The visible leg of a toy spider hangs on two links and walks on its toe. Take the hip as datum and the line to the knee as x. The knee is at 25.5 mm, with a second setting at about 20 mm for a longer stride, and the toe is at 60 mm along x and 19 mm to one side. At hip and knee the links bring 3.2 mm studs with two 1.8 mm lugs, which stand 1.65 mm off the axis and begin 3.3 mm above the link's face. The lugs lie along the links. The link at the knee, the rod, has a second such stud on the same face, for its elbow, 20.5 mm from the knee stud. A piece of rubber tube, 5 mm outside and 3 mm inside, 9 mm long, is pushed over the toe. A foot held in mid-stride sees 13 N across the leg. Half of the legs stand mirrored. A child builds it by hand; 800,000 a year.

A leg alike on both faces can be turned over, so one ABS injection mould serves both hands. It is parted on the middle plane, without slides.

Hip, knee and toe lie on an arc of 66 mm radius, and the leg follows it. The band is 1.6 mm thick, 8.8 mm wide at the hip, 8.2 mm at the knee and 2.6 mm at the toe, because the bending fades toward the foot. About 26 mm above the toe it is still some 6.7 mm wide: 13 × 26 / (1.6 × 6.7² / 6) = 28 MPa, with ABS yielding near 40 MPa. A narrow rib brings the middle to 2.6 mm.

The eyes are 2.8 mm thick with notches for the lugs. I turn the knee notches 28° off the spine, so that the rod's other stud clears the leg while it is fitted. The spare knee hole is at 19.8 mm. The slim toe enters the tube, which stretches over the widening leg and grips.

CAD program (CadQuery, mm):

```python
"""Leg. Alike on both faces, so one piece serves both hands."""

import math
import cadquery as cq

DRAFT = 1
PLAY = 0.25  # in moulded pivots, on the diameter
EDGE = 0.3  # rounded edges
KNEE_L, SPARE_KNEE_L = 25.5, 19.8  # from the hip; the spare hole lengthens the stride by half
EYE_T = 2.8
EYE_D = 7.4
STUD_D = 3.2
LUG_D = 1.8
LUG_AT = 1.65
KNEE_NOTCH_ANGLE = -28  # askew to the spine, so that the elbow stud clears the leg as the rod goes on
LEG_R, LEG_ARC = 66, 66  # the spine is an arc from hip to tip
LEG_W = (8.8, 8.2, 2.6)  # at hip, knee and tip
LEG_T, RIB_W, RIB_T = 1.6, (2.4, 2, 1.2), 2.6
HIP_BOSS_D = 8


def polar(radius, degrees, origin=(0, 0)):
    return origin[0] + radius * math.cos(math.radians(degrees)), origin[1] + radius * math.sin(math.radians(degrees))


def heading(a, b):
    return math.degrees(math.atan2(b[1] - a[1], b[0] - a[0]))


def keyhole(angle=0):
    return (
        cq.Workplane("XY")
        .circle((STUD_D + PLAY) / 2)
        .extrude(EYE_T, both=True)
        .polarArray(LUG_AT, angle, 360, 2)
        .circle((LUG_D + PLAY) / 2)
        .extrude(EYE_T, both=True)
    )


def slab(outline, thickness, edge=EDGE):
    """A drafted slab about z = 0, with rounded edges."""
    return (
        outline.extrude(thickness / 2, taper=DRAFT)
        .mirror("XY", union=True)
        .faces("|Z")
        .edges()
        .fillet(edge)
    )


def boss(diameter, thickness=EYE_T):
    """A drafted disc about z = 0."""
    return slab(cq.Workplane("XY").circle(diameter / 2), thickness)


LEG_CENTRE = (KNEE_L / 2, -math.sqrt(LEG_R ** 2 - (KNEE_L / 2) ** 2))


def leg_slope(run):
    """Direction of the spine, so far along it from the hip."""
    return heading(LEG_CENTRE, (0, 0)) - 90 - math.degrees(run / LEG_R)


def on_leg(run, out=0.0):
    return polar(LEG_R + out, leg_slope(run) + 90, LEG_CENTRE)


def leg_run(chord):
    return 2 * LEG_R * math.asin(chord / (2 * LEG_R))


def leg_band(widths, end):
    """A band along the spine with round ends: its widths at hip, knee and end."""
    runs = (-widths[0] / 2, leg_run(KNEE_L), end + widths[2] / 2)
    outer = [on_leg(run, w / 2) for run, w in zip(runs, widths)]
    inner = [on_leg(run, -w / 2) for run, w in zip(runs, widths)]
    band = (
        cq.Workplane("XY")
        .moveTo(*outer[0])
        .threePointArc(outer[1], outer[2])
        .lineTo(*inner[2])
        .threePointArc(inner[1], inner[0])
        .close()
        .val()
    )
    band = band.fillet2D(0.47 * widths[0], sorted(band.Vertices(), key=lambda v: v.X)[:2])
    band = band.fillet2D(0.47 * widths[2], sorted(band.Vertices(), key=lambda v: v.X)[-2:])
    return cq.Workplane("XY").add(band).toPending()


knees = (leg_run(SPARE_KNEE_L), leg_run(KNEE_L))
leg = (
    slab(leg_band(LEG_W, LEG_ARC), LEG_T)
    .union(slab(leg_band(RIB_W, LEG_ARC - 1.5), RIB_T))
    .union(boss(HIP_BOSS_D))
)
for run in knees:
    leg = leg.union(boss(EYE_D - 0.2).translate((*on_leg(run), 0)))

leg = leg.cut(keyhole(leg_slope(0)))
for run in knees:
    leg = leg.cut(keyhole(leg_slope(run) + KNEE_NOTCH_ANGLE).translate((*on_leg(run), 0)))

result = leg
```
